Each leg of a gripper hangs between two level rails. On both sides of the leg, two ball blocks have to be fixed to its thin-walled head.

Heights are from the rail's line, distances outward from the leg's side:

- the side consists of a 4 mm sheet up to -59, a 6 mm deck edge to -53, and a 50 × 100 mm tube from -53 to 47; the head is 260 mm long
- block faces, 70 mm high and 80 mm long, lie 11 mm out, with a 1 mm shim behind them; their centres are 146 mm apart
- each block has four M8 threads, 12 mm deep, on a 50 mm square; screws 22 mm long come from inside the tube, through 25 mm holes in its wall that let their heads pass
- set-screw lugs are welded on 37 mm above and below the line and take each block's 16 kN, up on one and down on the other; they stand 26 mm out from the face that they are welded to
- on one side of each leg a stop is welded on too, 39 to 49 mm below the line; its striker lies 76.5 to 101.5 mm out and comes up to -31
- on the other side of one leg a handle, half a metre lower, reaches 65 mm out

The two sides of a leg must end up parallel. Eight a year.

The head is thin sheet and will warp in welding, so the blocks need a thick plate that can be milled afterwards. I take 12 mm S355 flat bar, 130 mm high and 256 mm long. It reaches from 77 mm below the rail's line to 53 above, and so ties sheet, deck and tube together. The couple of 16 kN at 146 mm then spreads into all three.

The seat is milled 2 mm deep along the whole length. That leaves 10 mm, and with the shim the block lands at 11. The seat is 72 mm high, 1 mm more than the block on each side, and the lugs stand just outside it on the raw face.

Eight 9 mm holes pass the screws. With 10 mm of plate and 1 mm of shim, 11 mm of thread enters the block's 12. The side without the stop is milled first. The second side is milled with that first seat lying on parallel bars 60 mm thick, which makes them parallel; the lugs stand 28 mm proud of the seat and the handle 55. The striker overhangs the second seat by 5 mm, so a 63 mm face mill on a 40 mm arbor, reaching 100 mm, passes under it.

The model, in CadQuery:

```python
"""Carriage plate, lying on its back: x along the rail, y up from the rail's line, z outward from the leg's side.

RAIL_Z and CARRIAGE_Z are heights above the floor; names in _X are distances from the middle between the rails.
"""

import cadquery as cq


def either(*values):
    return [side * v for v in values for side in (-1, 1)]


CLEAR = {4: 4.5, 5: 5.5, 6: 6.6, 8: 9, 10: 11, 12: 13.5}  # clearance holes
WEB_X = 260
RAIL_Z = 1117
BLOCK_W = 70
BLOCK_H = 55
BLOCK_HOLES = 50
BED_T = 10
GROOVE_DEPTH = 6
BED_X = WEB_X - BED_T
RAIL_X = BED_X + GROOVE_DEPTH
SHIM_T = 1  # ground at assembly to the width between the milled seats
CHEEK_X = 190
CARRIAGE_Z, CARRIAGE_H, CARRIAGE_L, BLOCK_SPAN = 1040, 130, 256, 146  # two blocks a side
CARRIAGE_T, BLOCK_SEAT_W = 12, BLOCK_W + 2  # the seat is milled once the leg is welded
BLOCK_SEAT_T = RAIL_X - BLOCK_H - SHIM_T - CHEEK_X
CARRIAGE_HOLES = [(y + dy, dz) for y in either(BLOCK_SPAN / 2) for dy in either(BLOCK_HOLES / 2) for dz in either(BLOCK_HOLES / 2)]
BASE = (True, True, False)

seat = cq.Workplane("XY", origin=(0, 0, BLOCK_SEAT_T)).box(CARRIAGE_L, BLOCK_SEAT_W, CARRIAGE_T, centered=BASE)

plate = (
    cq.Workplane("XY", origin=(0, CARRIAGE_Z + CARRIAGE_H / 2 - RAIL_Z, 0))
    .box(CARRIAGE_L, CARRIAGE_H, CARRIAGE_T, centered=BASE)
    .cut(seat)
    .faces("<Z")
    .workplane(origin=(0, 0, 0))
    .pushPoints(CARRIAGE_HOLES)
    .hole(CLEAR[8])
)

result = plate
```
